Design the link between shoulder and elbow joint of a small welding robot. Two joint housings face each other with their end faces 168 mm apart; take the lower face as 0.

- Each housing has an 80 mm bore, 8.5 mm deep, with a flat floor.
- 16 radial M3 × 10 screws come in through each housing, 4.2 mm behind its face, in pairs 7.5° to both sides of every 45°.
- Each floor has a 3.1 mm hole for a 3 mm dowel, 37 mm from the axis, on opposite sides at the two ends.
- A rubber band, 1.3 mm thick, covers the upper screws on the housing's Ø88 neck and runs 14.5 mm onto the link. The skin beside it may lie up to 1 mm below that of the Ø90 housings.
- Cables run through; leave at least Ø60.
- Bending: 63 N m steady, 145 N m in a brake stop. The wrist, 342 mm beyond the elbow, should sag by less than 0.1 mm from this link.
- Every gram loads the shoulder. 300 a year.

Stiffness and mass decide here, so the link is a wide, thin tube of 6061-T6, turned all over.

The outside is Ø89. Between the ends it is bored to Ø80, a 4.5 mm wall. With 63 N m along its whole length it would bend by 63,000 × 168 / (69,000 × 1,069,000) = 0.00014 rad, or 0.07 mm at the wrist, 482 mm from the tube's middle. A brake stop gives about 7 MPa where the band's groove leaves 4 mm of wall.

The ends keep a 68 mm bore for 16.5 mm, so the M3 threads have 6 mm of metal and the dowel hole has room. Boring the middle wider saves 0.57 kg.

The spigots are Ø79.96 and 8.6 mm long. They seat on the housings' floors, and the outer shoulders stay 0.1 mm clear, so only one pair of faces sets the length. The upper end steps down to Ø88 for the band.

The part in CadQuery (millimetres):

```python
"""Upper arm tube."""

import cadquery as cq

UPPER_ARM = 280
LEAD = 0.5  # lead-in chamfer
BREAK = 0.3
PLAY = 0.04  # off a spigot's diameter
TIGHT = 0.02  # interference of a pressed shaft or pin
SPIGOT = 8.5
BAND_T = 1
COUPLING_SCREW = 3
COUPLING_Z = -4.2
DOWEL = 3
DOWEL_DEPTH = 4

# Large joint module
LARGE_D, LARGE_PORT = 90, 56
neck = LARGE_D / 2 - BAND_T  # under the band
pilot = LARGE_D / 2 - 5  # coupling spigot
throat = LARGE_D / 2 - 12  # inside a coupling
dowel_r = LARGE_D / 2 - 8
coupling = [a + side * 7.5 for a in range(0, 360, 45) for side in (-1, 1)]

ARM_TUBE_D = 89
ARM_TUBE_BORE, ARM_TUBE_RELIEF, ARM_TUBE_LAND = 68, 80, 8
ARM_TUBE_L = UPPER_ARM - 2 * LARGE_PORT
GREY_BAND = 23

r, top = ARM_TUBE_D / 2, ARM_TUBE_L
spigot, groove = pilot - PLAY / 2, ARM_TUBE_L + SPIGOT - GREY_BAND
bore, relief = ARM_TUBE_BORE / 2, ARM_TUBE_RELIEF / 2
bottom_end, top_end = -SPIGOT, top + SPIGOT

tube = (
    cq.Workplane("XZ")
    .polyline([
        (bore, bottom_end + BREAK), (bore + BREAK, bottom_end),
        (spigot - LEAD, bottom_end), (spigot, bottom_end + LEAD),
        (spigot, 0.1),
        (r - BREAK, 0.1), (r, 0.1 + BREAK),
        (r, groove), (neck, groove),
        (neck, top - 0.1 - BREAK), (neck - BREAK, top - 0.1),
        (spigot, top - 0.1),
        (spigot, top_end - LEAD), (spigot - LEAD, top_end),
        (bore + BREAK, top_end), (bore, top_end - BREAK),
        (bore, top - ARM_TUBE_LAND), (relief, top - ARM_TUBE_LAND),
        (relief, ARM_TUBE_LAND), (bore, ARM_TUBE_LAND),
    ])
    .close()
    .revolve(360, (0, 0, 0), (0, 1, 0))
)

# Threads of the couplings' male halves, one at each end
screws = (
    cq.Workplane("YZ")
    .workplane(offset=throat + LEAD - 1)
    .pushPoints([(0, COUPLING_Z), (0, top - COUPLING_Z)])
    .circle(COUPLING_SCREW / 2)
    .extrude(pilot - throat + 1)
)
for angle in coupling:
    tube = tube.cut(screws.rotate((0, 0, 0), (0, 0, 1), angle))

# Dowel holes
for y, z, depth in ((dowel_r, bottom_end, DOWEL_DEPTH), (-dowel_r, top_end, -DOWEL_DEPTH)):
    tube = tube.cut(
        cq.Workplane("XY", origin=(0, y, z)).circle((DOWEL - TIGHT) / 2).extrude(depth)
    )

result = tube
```
